Four of these a year carry the stub axles of a 29 kg skid-steered indoor robot, one at each wheel. Measured outward from the outer face of a 1.6 mm hull wall, the two 6001 bearings (12 x 28 x 8 mm) lie at −1.4 to 6.6 and at 31 to 39, and the turning wheel hub begins at 45. The wall has a hole of 36.3 mm on the axle's line; four M4 screws at ±19 mm along the robot and ±24 mm up and down reach nuts in a rail behind the wall, whose 24 mm hole stops the inner bearing. The wheel's middle is 65 mm out: it carries up to 85 N of weight and, in a turn, 60 N sideways at the floor, 96 mm below the axle. At −17.4 mm a drive belt pulls the axle with up to 750 N. Floors are dry.

The belt sets the load: 750 N x 52.4 / 32.4 = 1.2 kN at the inner bearing, and the wheel adds at most 0.3 kN. A 6001 bears 2.4 kN at rest and an aluminium body more, so alignment matters more than strength.

I turn the housing from 6061 bar. One bore of 28 mm runs from the wall end to both seats, and it is cut in the same chucking as the 36 mm pilot, so bearings and wall hole share an axis. At the outer end the bore narrows to 22 mm, a lip that stops the outer bearing. The rail stops the inner one, so no retaining rings are needed.

The body is 48 mm across and ends at 43.5 mm, 1.5 mm short of the hub. The 6 mm flange is turned to 72 mm and then milled to 50 x 62 mm, just enough round the four screws.

CAD program (CadQuery, mm):

```python
"""Bearing housing."""

import cadquery as cq

CLEAR = {2: 2.4, 3: 3.4, 4: 4.5, 5: 5.5, 6: 6.6}
SHEET = 1.6
HULL_HALF = 135
WALL_IN = HULL_HALF - SHEET
TRACK = 400
RIM_BOSS_H = 11
HUB_T = 9
HUB_AT = TRACK / 2 - RIM_BOSS_H - HUB_T
BEARING = (12, 28, 8)  # 6001
SPACER = (12.1, 16.5, 6)
BEARING_AT = (WALL_IN + 0.2, HUB_AT - SPACER[2] - BEARING[2])
HOUSING_D, HOUSING_PILOT, HOUSING_LIP, HOUSING_END = 48, 36, 22, HUB_AT - 1.5
HOUSING_FLANGE, HOUSING_FLANGE_D, HOUSING_FLANGE_T = (50, 62), 72, 6
HOUSING_SCREWS = [(u, v) for u in (-19, 19) for v in (-24, 24)]


def turned(outline):
    """The section of a round piece, from (diameter, z) corners."""
    return cq.Workplane("XZ").polyline([(d / 2, z) for d, z in outline]).close()


HOUSING_L = HOUSING_END - HULL_HALF
HOUSING_PILOT_L = HULL_HALF - BEARING_AT[0]
HOUSING_SEAT = BEARING_AT[1] + BEARING[2] - HULL_HALF

housing = (
    turned([(BEARING[1], 0.5 - HOUSING_PILOT_L), (BEARING[1] + 1, -HOUSING_PILOT_L), (HOUSING_PILOT - 1, -HOUSING_PILOT_L), (HOUSING_PILOT, 0.5 - HOUSING_PILOT_L),
            (HOUSING_PILOT, 0), (HOUSING_FLANGE_D, 0), (HOUSING_FLANGE_D, HOUSING_FLANGE_T), (HOUSING_D, HOUSING_FLANGE_T), (HOUSING_D, HOUSING_L - 1),
            (HOUSING_D - 2, HOUSING_L), (HOUSING_LIP, HOUSING_L), (HOUSING_LIP, HOUSING_SEAT), (BEARING[1], HOUSING_SEAT)])
    .revolve(360, (0, 0), (0, 1))
    .intersect(cq.Workplane("XY").box(*HOUSING_FLANGE, 3 * HOUSING_L))
    .cut(cq.Workplane("XY").pushPoints(HOUSING_SCREWS).circle(CLEAR[4] / 2).extrude(HOUSING_FLANGE_T))
)

result = housing
```
